Background: a robot's upper arm is a tube that ends above the elbow in a fork. This part joins the tube to the fork's two legs and carries a circuit board's bracket inside the tube.

Datum: tube axis, z = 0 at the tube's end, z up into the tube, x along the elbow's axis.

- Tube: 70 mm outside, 64 mm bore (drawn, allow 0.4 mm); four 4.5 mm holes at 45° to x, at z = 7.
- Legs: inner faces at x = ±49; three M4 screws each at y = −24, 0, 24 and z = −7, entering about 8 mm.
- Bracket: foot 22 × 46 mm, held by two M3 screws at (±12, 5), to sit below z = 0.
- The turning elbow needs all room below z = −14.
- Elbow torque: 16 N m peak, through one leg.
- Two arms, one robot.

One milled aluminium block does all three jobs. Its plate is 98 × 70 × 12 mm, so it ends 2 mm above the elbow's room. The leg threads lie 7 mm below its top, with 3 mm of metal under them, and are tapped 9 mm deep.

The peak torque loads a leg's outer screws with 16 / 0.048 = 333 N, which an M4 holds by friction.

A spigot of 63.6 mm, 14 mm long, enters the tube. It is bored to 52 mm, leaving a 5.8 mm wall for the four radial M4 threads. The bore goes 4 mm into the plate. The bracket's foot is 51 mm across its corners, so it just fits this pocket, and 8 mm of floor remain for the M3 threads.

Spigot and pocket are cut in one set-up and the underside in the second; cross holes follow in a jig.

The part in FreeCAD (millimetres):

```python
"""Fork top."""

import math
import FreeCAD as App
import Part
from FreeCAD import Vector

PITCH = {2: 0.4, 2.5: 0.45, 3: 0.5, 4: 0.7, 5: 0.8, 6: 1, 8: 1.25}
TAP_DRILL = {2: 1.6, 2.5: 2.05, 3: 2.5, 4: 3.3, 5: 4.2, 6: 5, 8: 6.8}
TUBE_PLAY = 0.4


def polar(r, angle):
    return r * math.cos(math.radians(angle)), r * math.sin(math.radians(angle))


def block(x0, x1, y0, y1, z0, z1):
    return Part.makeBox(x1 - x0, y1 - y0, z1 - z0, Vector(x0, y0, z0))


def drill(point, way, d, depth):
    """A cutter from its mouth at the point; the way points out of the hole."""
    return Part.makeCylinder(d / 2, depth, point, -way)


def tap(point, way, m, depth):
    """Blind threads, with the core drilled two pitches further."""
    thread = drill(point, way, m, depth)
    core = drill(point, way, TAP_DRILL[m], depth + 2 * PITCH[m])
    return thread.fuse(core)


SPIGOT_L = 14
POCKET_FLOOR = 4
UPPER_D = 70
UPPER_WALL = 3
TUBE_ANGLES = [45, 135, 225, 315]


def spigot(d, length):
    """Stands on z = 0 and goes into a tube of that bore, which four screws hold."""
    plug = Part.makeCylinder((d - TUBE_PLAY) / 2, length)
    rim = [e for e in plug.Edges if e.CenterOfMass.z > length - 0.01]
    return plug.makeChamfer(1, rim)


FORK_HALF = 57
LEG_T = 8
FORK_UNDER = 33
FORK_TOP = 45
FORK_W = 70
FORK_SCREWS = [(x, (FORK_UNDER + FORK_TOP) / 2 - 1) for x in (-24, 0, 24)]
BRACKET_SCREWS = [(-12, 5), (12, 5)]


def make_fork_top():
    """The face toward the tube is z = 0, x runs along the elbow's axis."""
    d, half, thick = UPPER_D - 2 * UPPER_WALL, FORK_HALF - LEG_T, FORK_TOP - FORK_UNDER
    up = Vector(0, 0, 1)
    top = block(-half, half, -FORK_W / 2, FORK_W / 2, -thick, 0)
    top = top.fuse(spigot(d, SPIGOT_L)).removeSplitter()
    top = top.cut(drill(Vector(0, 0, SPIGOT_L), up, d - 12, SPIGOT_L + POCKET_FLOOR))
    for x, y in BRACKET_SCREWS:
        top = top.cut(drill(Vector(x, y, -POCKET_FLOOR), up, 3, thick - POCKET_FLOOR))
    for s in (-1, 1):
        for x, y in FORK_SCREWS:
            top = top.cut(tap(Vector(s * half, x, y - FORK_TOP), Vector(s, 0, 0), 4, 9))
    for a in TUBE_ANGLES:
        top = top.cut(drill(Vector(*polar(d / 2, a), SPIGOT_L / 2), Vector(*polar(1, a), 0), 4, 7))
    return top.removeSplitter()


result = make_fork_top()
Part.show(result)
```
